Four parallel beams form the spine of a vacuum glass lifter's pad frame, and this is one of them; 80 are needed a year. Measured from its middle, a hub plate of 278 mm radius is welded on top. At each end a 73.0 mm square extension beam slides in, reaching from 850 mm inward to 520 mm, and a 15.9 mm lock pin crosses both sideways at 575 mm, at mid height. Under each half a hose manifold hangs on two M4 screws at 348 mm, 24 mm either side of the centre line. The pane's load bends the beam with 3.0 kN m at the hub's edge and 1.4 kN m at its mouths. It works in rain, is welded to its neighbours, and the extensions must still slide by hand.

The beam has to be a bending member and a socket at once, so I use S355 box section, sawn to 1700 mm. An 82.55 mm square with a 4.3 mm wall sees 3.0 × 10⁶ / 31,500 = 95 MPa at the hub's edge.

Its inside is 73.95 mm, nearly right for the extension, but weld seam and zinc runs would jam it. After welding and galvanising, a broach opens each end to 74.2 mm square over 340 mm. That leaves about 1 mm of play, 10 mm of depth beyond the extension's end, and 4.2 mm of wall. But the broach also takes off the zinc, and a bare socket would rust in the rain and seize the extension. Both sockets therefore get 0.1 mm of zinc-rich paint after broaching, which still leaves 74.2 - 2 × 0.1 - 73.0 = 1.0 mm of play. The extensions are welded up while they stand in these sockets and would scrape the paint, so it is brushed in when they are out again.

The lock holes are 17 mm, so that the pin still passes when beam and extension are up to 1 mm out of line. The manifolds' M4 threads are cut straight into the lower wall, which holds six turns.

The part in CadQuery (millimetres):

```python
"""Body beam."""

import cadquery as cq

SIDES = (1, -1)
BEAM, BEAM_WALL, BEAM_R, BEAM_L = 82.55, 4.3, 8.6, 1700
SOCKET = 74.2  # broached after galvanising, then coated with 0.1 mm of zinc-rich paint
SOCKET_L = 340
LOCK_X = 575
LOCK_HOLE = 17
MANIFOLD_X = 340
MANIFOLD_SCREW_X = 8
MANIFOLD_SCREW_Y = 24


def rounded_bar(length, side, r):
    return cq.Workplane("XY").box(length, side, side).edges("|X").fillet(r)


beam = rounded_bar(BEAM_L, BEAM, BEAM_R).cut(
    rounded_bar(BEAM_L, BEAM - 2 * BEAM_WALL, BEAM_R - BEAM_WALL)
)

socket = rounded_bar(SOCKET_L, SOCKET, BEAM_R - BEAM_WALL)
for s in SIDES:
    beam = beam.cut(socket.translate((s * (BEAM_L - SOCKET_L) / 2, 0, 0)))

lock_holes = (
    cq.Workplane("XZ")
    .pushPoints([(s * LOCK_X, 0) for s in SIDES])
    .circle(LOCK_HOLE / 2)
    .extrude(BEAM, both=True)
)
manifold_holes = (
    cq.Workplane("XY", origin=(0, 0, -BEAM / 2))
    .rarray(2 * (MANIFOLD_X + MANIFOLD_SCREW_X), 2 * MANIFOLD_SCREW_Y, 2, 2)
    .circle(4 / 2)  # M4
    .extrude(2 * BEAM_WALL)
)

result = beam.cut(lock_holes).cut(manifold_holes)
```
